Inside a small servo gripper one gear moves both jaws, through two racks on opposite sides of the motor shaft. The racks are module 0.5, 20° pressure angle, with pitch lines 4.5 mm from the shaft's centre.

Heights count from the motor's mounting face. The racks lie from 4.5 to 8.5 mm, and the jaws slide directly above them. The shaft is 4 mm in diameter and 8 mm long, with a flat 0.5 mm deep. A 2 mm mounting plate with an 11 mm hole is put over the gear onto the motor face after the gear is fixed.

Continuous torque is 0.18 N m, so 20 N at each rack; peaks reach 45 N. Each jaw travels 29 mm, about one turn. It has to run both ways with little play, and springs must be able to push it back. 150 a year, in a clean laboratory.

A 4.5 mm pitch radius at module 0.5 gives 18 teeth, just enough to avoid undercut. The outside is 10 mm, so the plate's 11 mm hole passes over it.

The teeth are 4 mm wide, from 4.1 to 8.1 mm, which keeps them 0.4 mm under the jaws and meshes over 3.6 mm. At the 45 N peak the tooth root sees about 45 / (3.6 × 0.5 × 0.31) = 80 MPa, easy for 303 stainless, which also needs no coating. The teeth are thinned by 0.05 mm for backlash.

The set screw can't go through the teeth, so a hub 3.8 mm long hangs below them, reaches into the plate's hole, and ends 0.3 mm above the motor face. It is 7.5 mm across, slightly less than the 7.75 mm tooth root, so the hob runs out freely over it. An M2 screw in the hub presses on the shaft's flat and is tightened before the plate goes on.

The part in FreeCAD (millimetres):

```python
"""Pinion. Here z = 0 is the lower face of the teeth, 4.1 mm above the motor's mounting face; PINION_Z counts from the gripper's top face."""

import math
import FreeCAD as App
import Part
from FreeCAD import Vector


def polar(radius, angle):
    return Vector(radius * math.cos(math.radians(angle)), radius * math.sin(math.radians(angle)), 0)


def span(pair):
    return pair[1] - pair[0]


MODULE, PINION_TEETH, BACKLASH, PINION_Z, PINION_HUB, PINION_HUB_D = 0.5, 18, 0.05, (-22.4, -18.4), 3.8, 7.5
GRIP_SHAFT = 4

PINION_R = MODULE * PINION_TEETH / 2


def make_pinion():
    base, root, tip = PINION_R * math.cos(math.radians(20)), PINION_R - 1.25 * MODULE, PINION_R + MODULE

    def half_tooth(radius):
        roll = math.acos(min(base / radius, 1))
        return math.degrees((math.pi * MODULE / 2 - BACKLASH) / (2 * PINION_R) + math.tan(math.radians(20)) - math.radians(20) - math.tan(roll) + roll)

    step = 360 / PINION_TEETH
    edges = []
    for k in range(PINION_TEETH):
        flanks = [[polar(r, k * step + side * half_tooth(r)) for r in (root, base, PINION_R, tip)] for side in (-1, 1)]
        up, down = flanks[0], flanks[1][::-1]
        edges += [
            Part.LineSegment(up[0], up[1]).toShape(),
            Part.Arc(up[1], up[2], up[3]).toShape(),
            Part.LineSegment(up[3], down[0]).toShape(),
            Part.Arc(down[0], down[1], down[2]).toShape(),
            Part.LineSegment(down[2], down[3]).toShape(),
            Part.LineSegment(down[3], polar(root, (k + 1) * step - half_tooth(root))).toShape(),
        ]
    teeth = Part.Face(Part.Wire(edges)).extrude(Vector(0, 0, span(PINION_Z)))
    hub = Part.makeCylinder(PINION_HUB_D / 2, PINION_HUB, Vector(0, 0, -PINION_HUB))
    part = teeth.fuse(hub).removeSplitter()

    bore = Part.makeCylinder(GRIP_SHAFT / 2, PINION_HUB + span(PINION_Z) + 2, Vector(0, 0, -PINION_HUB - 1))
    set_screw = Part.makeCylinder(2 / 2, root, Vector(0, 0, -PINION_HUB / 2), Vector(1, 0, 0))
    return part.cut(bore).cut(set_screw)


result = make_pinion()
Part.show(result)
```
